This twist drill makes 20 mm holes through up to 90 mm of mild steel or cast iron, and must still do so after 10 mm of sharpening on an ordinary wheel. Measured from its tail end, its shank seats in a Morse 2 socket (DIN 228 form B) with the gauge line at 75 mm: 17.780 mm across there, narrowing 0.04995 mm per mm toward the tail. The tang enters a 6.6 mm slot and is knocked out with a drift; it mustn't chip, nor may the shank score the socket. The cutting diameter runs in jig bushes for 20 h8, 19.967 to 20.000 mm. At 400 rpm it takes 5 kN of thrust and 35 N·m together, under soluble oil or dry. At most 190 mm may project past the gauge line. We need 5,000 a year.

A hot edge that users can sharpen points to high-speed steel M2. The blank is turned and its flutes milled while soft. Only the body is hardened, from the middle of the 19 mm neck, so the taper and tang stay soft for the drift and the socket. Taper and margins are then ground on the same centres.

Full flute runs 110 mm back from the lip corners: 90 for the hole, 10 for sharpening and 10 for chips to escape. The drill projects 166.6 mm. Its web grows from 3 to 4.4 mm, which keeps the chisel edge short and the rear stiff. Margins 1.8 mm wide guide it at 19.984 mm; the land behind them is about 0.5 mm lower, and the body narrows by 0.08 mm toward the neck so that it doesn't bind.

The tang is 6.2 mm thick and its end is turned to 13.5 mm, inside the line of the cone, so bruises clear the socket. Conical flanks give a 118° point with about 11° of relief at the corners.

CAD program (build123d, mm):

```python
"""Drill."""

from math import acos, asin, ceil, degrees, radians, sqrt, tan
from build123d import *

DIAMETER = 20
CORNER_Z = 236  # length to the outer corners of the lips
UNDERSIZE = 0.016  # on the diameter, the middle of h8
BACK_TAPER = 0.08  # on the diameter, from the point to the neck
NECK_D, NECK_END = 19, 94
SHOULDER_R = 0.4
GAUGE_D, GAUGE_Z, TAPER = 17.78, 75, 0.04995
SHANK_END = 80
TANG_D, TANG_TURNED, TANG_CHAMFER, TANG_CORNER_R = 13.5, 8, 0.5, 2  # under the taper, so that a bruise never touches the socket
TANG_THICK, TANG_FLAT, TANG_RUNOUT_R = 6.2, 10, 6  # 6.3 h13 at mid tolerance, for a slot of 6.6
TANG_ANGLE = -30  # from the first lip
CENTRE_PILOT, CENTRE_MOUTH, CENTRE_DEPTH, CENTRE_ANGLE = 1.6, 3.35, 3.5, 60  # centre hole DIN 332 A
FLUTES = 2
LEAD = 97  # right hand, a helix of 33 degrees
FLUTE_ANGLE = 97  # opening at the point
FLUTE_END, FLUTE_FULL = 98, 126
WEB, WEB_AT_SHANK = 3, 4.4  # thickness at the point and at FLUTE_FULL
MARGIN, MARGIN_STEP_R = 1.8, 2
CLEARANCE_D = 19
CLEARANCE_END, CLEARANCE_FULL = 118, 130
SECTION_STEP, OVERRUN = 4, 15  # between lofted sections; degrees that the clearance runs on into the flute
POINT_ANGLE = 118
FLANK_CONE, FLANK_APEX, FLANK_TILT = 54, 4, 5  # half angle, apex past the axis, tilt about the lip
FLANK_REACH = 20  # radius of the cone, well past the heel
RADIUS = DIAMETER / 2
TAPER_START = TANG_TURNED + TANG_CHAMFER
LIP_SLOPE = tan(radians(90 - POINT_ANGLE / 2))
LIP_REACH = sqrt(RADIUS**2 - (WEB / 2) ** 2)
POINT_END = CORNER_Z + RADIUS * LIP_SLOPE  # where a sharp cone would end
CORNER_ANGLE = degrees(asin(WEB / DIAMETER))
HEEL_ANGLE = CORNER_ANGLE + FLUTE_ANGLE
FLUTE_MIDDLE = CORNER_ANGLE + FLUTE_ANGLE / 2
MARGIN_ANGLE = CORNER_ANGLE - degrees(MARGIN / RADIUS)
LAND_END = HEEL_ANGLE - 360 / FLUTES
LAND_MIDDLE = (MARGIN_ANGLE + LAND_END) / 2


def polar(r, angle):
    return Vector(r, 0).rotate(Axis.Z, angle)


def taper_r(z):
    return (GAUGE_D + (z - GAUGE_Z) * TAPER) / 2


def body_r(z):
    return RADIUS - UNDERSIZE / 2 - BACK_TAPER / 2 * (CORNER_Z - z) / (CORNER_Z - NECK_END)


def on_helix(z, lift, toward):
    """Where a groove's section lies at z: turned by the lead and lifted away from the axis."""
    return Pos(Z=z) * Rot(Z=(z - CORNER_Z) * 360 / LEAD) * Pos(polar(lift, toward))


def run_out(z, end, full):
    return (max(full - z, 0) / (full - end)) ** 2


def flute_place(z):
    web = (WEB_AT_SHANK - WEB) / 2 * (CORNER_Z - z) / (CORNER_Z - FLUTE_FULL)
    return on_helix(z, web + (RADIUS - WEB_AT_SHANK / 2) * run_out(z, FLUTE_END, FLUTE_FULL), FLUTE_MIDDLE)


def clearance_place(z):
    return on_helix(z, (DIAMETER - CLEARANCE_D) * run_out(z, CLEARANCE_END, CLEARANCE_FULL), LAND_MIDDLE)


def flute_curve():
    """Rake face, hollowed so that it meets the flank in a straight lip, then the curl to the heel."""
    lip = [Vector(x, WEB / 2).rotate(Axis.Z, (x - LIP_REACH) * LIP_SLOPE * 360 / LEAD) for x in (RADIUS + 1, RADIUS / 2, 0)]
    with BuildLine() as curve:
        rake = ThreePointArc(*lip)
        curl = TangentArc(rake @ 1, polar(RADIUS, HEEL_ANGLE), tangent=rake % 1)
        Line(curl @ 1, curl @ 1 + curl % 1)
    return curve.wire()


def clearance_curve():
    """The lowered land, from past the heel to the rounded step behind the margin."""
    r, centre = CLEARANCE_D / 2, CLEARANCE_D / 2 + MARGIN_STEP_R
    foot = MARGIN_ANGLE - degrees(acos((RADIUS**2 + centre**2 - MARGIN_STEP_R**2) / (2 * RADIUS * centre)))
    with BuildLine() as curve:
        CenterArc((0, 0), r, LAND_END - OVERRUN, foot - LAND_END + OVERRUN)
        CenterArc(polar(centre, foot), MARGIN_STEP_R, foot + 180, -90)
    return curve.wire()


def groove(curve, middle, place, end):
    """The room that a cutter of this outline leaves along the helix."""
    with BuildSketch() as section:
        with BuildLine():
            add(curve)
            ThreePointArc(curve @ 0, polar(1.5 * RADIUS, middle), curve @ 1)
        make_face()
    with BuildPart() as cut:
        for z in range(end - SECTION_STEP, ceil(POINT_END) + SECTION_STEP, SECTION_STEP):
            with BuildSketch(place(z)):
                add(section.sketch)
        loft()
    return cut.part


def flank_plane():
    """Origin at the apex of the first flank's cone, z along the cone's axis toward the shank."""
    along_lip = Vector(1, 0, -LIP_SLOPE)
    apex = Vector(LIP_REACH, WEB / 2, CORNER_Z) - along_lip * (LIP_REACH + FLANK_APEX)
    return Plane(apex, z_dir=along_lip.rotate(Axis.Y, FLANK_CONE).rotate(Axis((0, 0, 0), along_lip), FLANK_TILT))


def flank():
    """All that lies outside the first flank's cone."""
    depth = FLANK_REACH / tan(radians(FLANK_CONE))
    with BuildPart() as cut:
        with BuildSketch(Plane.XZ):
            Polygon((0, 0), (0, -depth), (FLANK_REACH, -depth), (FLANK_REACH, depth), align=None)
        revolve(axis=Axis.Z)
    return flank_plane() * cut.part


flute = groove(flute_curve(), FLUTE_MIDDLE, flute_place, FLUTE_END)
clearance = groove(clearance_curve(), LAND_MIDDLE, clearance_place, CLEARANCE_END)
relief = flank()
with BuildPart() as drill:
    # Turned outline: tang, taper, neck and body
    with BuildSketch(Plane.XZ) as outline:
        Polygon((0, 0), (TANG_D / 2, 0), (TANG_D / 2, TANG_TURNED),
                (taper_r(TAPER_START), TAPER_START), (taper_r(SHANK_END), SHANK_END),
                (NECK_D / 2, SHANK_END), (NECK_D / 2, NECK_END),
                (body_r(NECK_END), NECK_END), (body_r(POINT_END), POINT_END), (0, POINT_END), align=None)
        fillet(outline.vertices().sort_by_distance((TANG_D / 2, 0))[0], TANG_CORNER_R)
        for shoulder in (taper_r(SHANK_END), SHANK_END), (NECK_D / 2, NECK_END):
            fillet(outline.vertices().sort_by_distance(shoulder)[0], SHOULDER_R)
    revolve(axis=Axis.Z)
    # Tang flats
    with BuildSketch(Plane.YZ.rotated((0, 0, TANG_ANGLE))):
        with GridLocations(TANG_THICK + DIAMETER, 0, 2, 1):
            RectangleRounded(DIAMETER, 2 * (TANG_FLAT + TANG_RUNOUT_R), TANG_RUNOUT_R)
    extrude(amount=RADIUS, both=True, mode=Mode.SUBTRACT)
    # Centre hole
    with Locations(Plane.XY.reverse()):
        CounterSinkHole(CENTRE_PILOT / 2, CENTRE_MOUTH / 2, CENTRE_DEPTH, CENTRE_ANGLE)
    # Flutes, body clearances and the flanks of the point
    for cut in flute, clearance, relief:
        with PolarLocations(0, FLUTES):
            add(cut, mode=Mode.SUBTRACT)

result = drill.part
```
